The electrical head of a solvent bench, a sealed space of 121 litres, is kept above room pressure with nitrogen so that vapour stays out. This part brings the gas in through the roof and meters it.

Supply is 2 bar above the room, in 6.35 mm tube that the installer butt-welds to your part. The flow should be 10 to 12 l/min without any setting that someone could alter. The gas leaves through a 4.5 mm vent elsewhere.

The roof is 1.5 mm stainless sheet with a 4.5 mm hole; your part sits on top of it, and the joint must be gas tight and permanent. There is free space around it. The tube weld must not disturb the metering. 40 a year.

A fixed hole meters the gas and cannot be readjusted. At 2 bar above the room the flow through it is sonic, about 600 m/s counted as gas at room pressure. A 0.7 mm hole has 0.385 mm², so with a discharge factor of 0.8 it passes 0.385 × 600 × 0.8 = 185 cm³/s, or 11 l/min. That is to be checked on a flow meter.

The part is turned from 316L bar in one piece. A 6.35 mm stem, 20 mm long, is bored 4.5 mm from the top and stops 3 mm above the foot's underside. The drill's point takes 0.7 mm of that and the small hole the other 2.3 mm, so it is short to drill and about 17 mm from the tube weld's heat.

The foot is a flange, 24 mm across and 2 mm thick. It covers the roof's hole and puts the seal weld well away from the orifice, on metal about as thick as the roof.

The model, in build123d:

```python
"""Purge inlet."""

from build123d import *

PLATE = 2
STUB_D, STUB_BORE, STUB_L, STUB_RIM = 6.35, 4.5, 20, 24  # weld end 6.35
ORIFICE, ORIFICE_L = 0.7, 3  # from 2 bar it meters 11 l/min of nitrogen, which keep the head 130 Pa above the room
ON = (Align.CENTER, Align.CENTER, Align.MIN)


def stub(bore):
    with BuildPart() as part:
        Cylinder(STUB_RIM / 2, PLATE, align=ON)
        Cylinder(STUB_D / 2, STUB_L, align=ON)
        Hole(bore / 2)
    return part.part


with BuildPart() as part:
    add(stub(ORIFICE))
    with Locations((0, 0, STUB_L)):
        Hole(STUB_BORE / 2, STUB_L - ORIFICE_L)
    with Locations((0, 0, ORIFICE_L)):
        CounterSinkHole(ORIFICE / 2, STUB_BORE / 2, counter_sink_angle=140)

result = part.part
```
